The column is the backbone of a four-ball dispenser under a drone. Datum is its upright axis, at its lower end.

Four 150 mm balls hang round it, with their centres at (±92, ±92), 51 mm up. A metal foot is screwed on below by 3.5 mm tapping screws at (±22.5, 0) and (0, ±36.5). A plate that carries the balls' hinges seats 60 mm up, and a lid lies on top at 136 mm. M5 bolts at (±35, ±16) clamp lid, column and plate. Inside hangs a servo, output down on the axis: body 40.4 x 20 mm, ears 54.5 mm long resting 36 mm up, middle 10.1 mm off the axis toward -y, four holes on 49.5 x 10 mm. It is fitted from above.

Four balls pull 102 N at 2 g; a landing pushes up with 303 N. Rain and powder. Straight-opening moulds only. 400 a year.

The servo sets the size. Its ears reach 37.4 mm from the axis, so a section of 56 x 84 mm leaves them just under 1 mm inside the wall. With 13 mm corners it stays about 11 mm from the balls.

I mould it in PA6-GF30. The outside narrows both ways from the hinge plate's seat, where the tool parts, and two cores meet at the servo's shelf, so nothing needs a slide. The walls thin with the draft from about 3.4 mm at the seat to just under 2 at the top. A landing's 303 N presses them with less than 1 MPa.

The bolts run outside in bosses down the long flanks, which keeps them clear of the servo and its lead. The bosses end at the plate's seat, so lid, column and plate clamp in one straight line. The shelf is 3 mm thick, with 8 mm deep bosses for the servo's screws and a window for its body.

The model, in build123d:

```python
"""Column. Its lower end, the brief's datum, lies at z = 38 here."""

import math
from build123d import *

PILOT = {2.2: 1.7, 2.9: 2.3, 3.5: 2.8}  # pilot holes of thread-forming screws
CORE_DRAFT = 0.6
COLUMN, COLUMN_R, COLUMN_Z, COLUMN_WALL = (56, 84), 13, (38, 174), 3.2
COLUMN_BOLTS = [(x, y) for y in (16, -16) for x in (35, -35)]
HOOP_Z = 94
HOOP_T = 4
FOOT_SCREWS = [(22.5, 0), (-22.5, 0), (0, 36.5), (0, -36.5)]
SERVO_Z = 76.5
SHELF_T = 8
SERVO = (40.4, 20, 36.7)
SERVO_AXIS = 10.1
SERVO_EARS = (54.5, 2.5)
SERVO_HOLES = (49.5, 10)
SERVO_SCREWS = [(x * SERVO_HOLES[1] / 2, SERVO_AXIS - SERVO[0] / 2 + y * SERVO_HOLES[0] / 2) for y in (1, -1) for x in (1, -1)]


def turned(point, angle):
    v = Vector(*point).rotate(Axis.Z, angle)
    return v.X, v.Y


def sides_of(points):
    """The inward normal of each side of a polygon."""
    ring = [Vector(*p) for p in points]
    hand = math.copysign(1, sum(a.cross(b).Z for a, b in zip(ring, ring[1:] + ring[:1])))
    return [Vector(a.Y - b.Y, b.X - a.X).normalized() * hand for a, b in zip(ring, ring[1:] + ring[:1])]


def within_sides(point, normals, depths):
    """Where a corner comes to lie when its two sides move in by those depths."""
    (m, n), (a, b) = normals, depths
    moved = Vector(*point) + (m + n) * ((a + b) / 2 / (1 + m.dot(n))) + (m - n) * ((a - b) / 2 / max(1 - m.dot(n), 0.01))
    return moved.X, moved.Y


def inset(points, by):
    """The polygon whose sides lie `by` further in: one depth, or one for each side."""
    normals, depths = sides_of(points), by if isinstance(by, list) else [by] * len(points)
    return [within_sides(point, (normals[k - 1], normals[k]), (depths[k - 1], depths[k])) for k, point in enumerate(points)]


def oblong(length, width, at=(0, 0), turn=0):
    corners = [turned((x * length / 2, y * width / 2), turn) for x, y in ((-1, -1), (1, -1), (1, 1), (-1, 1))]
    return [(at[0] + x, at[1] + y) for x, y in corners]


def rounded(points, radius=0):
    """A flat face through the points, with its corners rounded."""
    face = Face(Wire.make_polygon(points))
    face = face if face.normal_at().Z > 0 else Face(Wire.make_polygon(points[::-1]))
    return face.fillet_2d(radius, face.vertices()) if radius else face


def rod(start, end, d):
    start, end = Vector(start), Vector(end)
    return Solid.make_cylinder(d / 2, (end - start).length, Plane(start, z_dir=end - start))


def upright(at, low, high, d):
    return rod((*at, low), (*at, high), d)


def drafted(points, radius, start, end, plane=Plane.XY, angle=CORE_DRAFT):
    """The outline at `start`, drawn to `end` and narrowing by the angle."""
    by = abs(end - start) * math.tan(math.radians(angle))
    ends = ((start, rounded(points, radius)), (end, rounded(inset(points, by), radius and max(radius - by, 0.3))))
    return Solid.make_loft([plane.offset(level) * face.outer_wire() for level, face in ends], ruled=True)


def pin(at, start, end, d, plane=Plane.XY, angle=CORE_DRAFT):
    """A cone of diameter d at `start`, narrowing toward `end` by the angle."""
    far = d - 2 * abs(end - start) * math.tan(math.radians(angle))
    return Solid.make_cone(d / 2, far / 2, abs(end - start), Plane(plane.from_local_coords((*at, start)), x_dir=plane.x_dir, z_dir=plane.z_dir * (end - start)))


COLUMN_SEAM, SHELF_Z = HOOP_Z + HOOP_T, SERVO_Z - SERVO_EARS[1]


def column_room(end):
    """The room above or below the servo's shelf."""
    start = SHELF_Z if end > SHELF_Z else SHELF_Z - 3
    return drafted(inset(oblong(*COLUMN), COLUMN_WALL + 0.5), COLUMN_R - COLUMN_WALL, start, end, angle=-CORE_DRAFT)


def column_bolt_pins(end):
    return [pin(at, (COLUMN_SEAM + COLUMN_Z[1]) / 2, end, 5.3, angle=-CORE_DRAFT) for at in COLUMN_BOLTS]


low, top = COLUMN_Z
with BuildPart() as lower_room:  # shelf for the servo and bosses for the foot
    add(column_room(low - 1))
    add([pin(at, low, SHELF_Z, 7.6, angle=-CORE_DRAFT) for at in FOOT_SCREWS] + [pin(at, SHELF_Z - SHELF_T, SHELF_Z, 7, angle=-1) for at in SERVO_SCREWS], mode=Mode.SUBTRACT)
    add([pin(at, low - 1, SHELF_Z - 4, PILOT[3.5] + 0.3) for at in FOOT_SCREWS])
with BuildPart() as column:
    add([drafted(oblong(*COLUMN), COLUMN_R, COLUMN_SEAM, end) for end in COLUMN_Z])
    for x, y in COLUMN_BOLTS:
        add([pin((x, y), COLUMN_SEAM, top, 11.6), drafted(oblong(6, 4, (x - math.copysign(6.2, x), y)), 0, COLUMN_SEAM, top)])
    add([lower_room.part, column_room(top + 1), *column_bolt_pins(top + 1), *column_bolt_pins(COLUMN_SEAM - 1), *[upright(at, SHELF_Z - SHELF_T - 1, SHELF_Z + 1, PILOT[3.5]) for at in SERVO_SCREWS],
         drafted(oblong(SERVO[1] + 0.6, SERVO[0] + 0.6, (0, SERVO_AXIS - SERVO[0] / 2)), 0, SHELF_Z, SHELF_Z - SHELF_T - 1, angle=-CORE_DRAFT)], mode=Mode.SUBTRACT)

result = column.part
```
